A blade carrier slides on a dovetail and has to be locked by a quarter turn of a lever. Your part turns the lever screw's push into a lift.

The lever's M6 steel screw lies level and has a 45° cone point. Its axis is the datum height. An upright 8.1 mm bore in the dovetail crosses that axis and opens at the top, 8 mm up. The carrier's roof, of bare 6061-T6 aluminium, slides 0.05 mm above that. The dovetail's flanks lean 30° from upright and have 0.05 mm of side play each, so the carrier rises 0.09 mm before they grip. At first contact the cone's tip is 0.6 mm short of the bore's centre line.

Ten newtons on the lever make the screw push with about 430 N. The part must not score the roof, which passes over it at each adjustment. It drops in from above before the carrier goes on. −35 °C, ethanol. 400 a year.

A matching 45° cone on the lower end makes a wedge: each millimetre of screw gives a millimetre of lift. A quarter turn of M6 is 0.25 mm, well over the 0.09 mm that the carrier rises before the flanks grip.

The pin is 8 mm in diameter, 0.1 mm under its bore, so it slides freely. Its cone runs from 8 mm down to a 2 mm flat that sits 0.4 mm above the screw's axis. That puts the two cones in contact just as the top touches the roof, 8.05 mm up. The pin is 7.65 mm long.

I turn it from C360 brass, which is softer than the steel screw, so there the cheap part wears. But as bar, at about 78 HRB, it is harder than the bare roof, at about 60 HRB, and could score it. So the turned pin is annealed for an hour at 500 °C and pickled clean, which brings it down to about 20 HRB; then the brass wears there too. The screw's cone beds into the softer pin: 530 N square to the cones, at a hardness of about 600 MPa, needs 0.9 mm², a strip 3.7 mm long and 0.24 mm wide. That is less than 0.01 mm deep, and the quarter turn has 0.16 mm to spare. Of the screw's 430 N, friction of 0.15 at the cones and the bore leaves about 250 N of lift: 430 × 0.85 / 1.15 − 0.15 × 430. The flat top spreads that over 41 mm², about 6 MPa; the annealed brass yields at about 120 MPa. Its 0.4 mm chamfer keeps a sharp edge off the sliding roof.

The part in build123d (millimetres):

```python
"""Clamp pin. The shift clamp's cone lifts it against the roof of the dovetail."""

from math import radians, sin, tan
from build123d import *

ADD = Mode.ADD
DOVETAIL_X = -31
DOVETAIL_Z = 24
SHIFT_CLAMP_Z = 22


def spot(axis, u, v, w):
    return Vector({"x": (w, u, v), "y": (u, w, v), "z": (u, v, w)}[axis])


def rounded(points, radii, closed=True):
    """A wire through the points, with its corners rounded."""
    corners = []
    for k, (p, r) in enumerate(zip(points, radii)):
        a, b = (points[k - 1] - p).normalized(), (points[(k + 1) % len(points)] - p).normalized()
        half = radians(a.get_angle(b)) / 2
        corners.append((p + a * (r / tan(half)), p + (a + b).normalized() * (r / sin(half) - r), p + b * (r / tan(half))) if r else (p,))
    edges = []
    for this, following in zip(corners, corners[1:] + corners[:closed]):
        edges += [Edge.make_three_point_arc(*this)] if len(this) > 1 else []
        edges += [Edge.make_line(this[-1], following[0])] if (this[-1] - following[0]).length > 1e-5 else []
    return Wire(edges)


def section(axis, points, level=0):
    return Face(rounded([spot(axis, *p[:2], level) for p in points], [sum(p[2:]) for p in points]))


def spin(points, mode=ADD):
    revolve(section("y", points), Axis.Z, mode=mode)


def dovetail(play=0):
    """The slide's corners, from its rear foot over the top."""
    foot, height = 12 + play, 6 + play
    return [(DOVETAIL_X + s * (foot + h * tan(radians(30))), DOVETAIL_Z + h) for s, h in ((1, 0), (1, height), (-1, height), (-1, 0))]


top = dovetail(0.05)[1][1] - SHIFT_CLAMP_Z
with BuildPart() as p:  # C360 brass, annealed after turning: softer than the bare roof
    spin([(0, 0.4), (1, 0.4), (4, 3.4), (4, top - 0.4), (3.6, top), (0, top)])

result = p.part
```
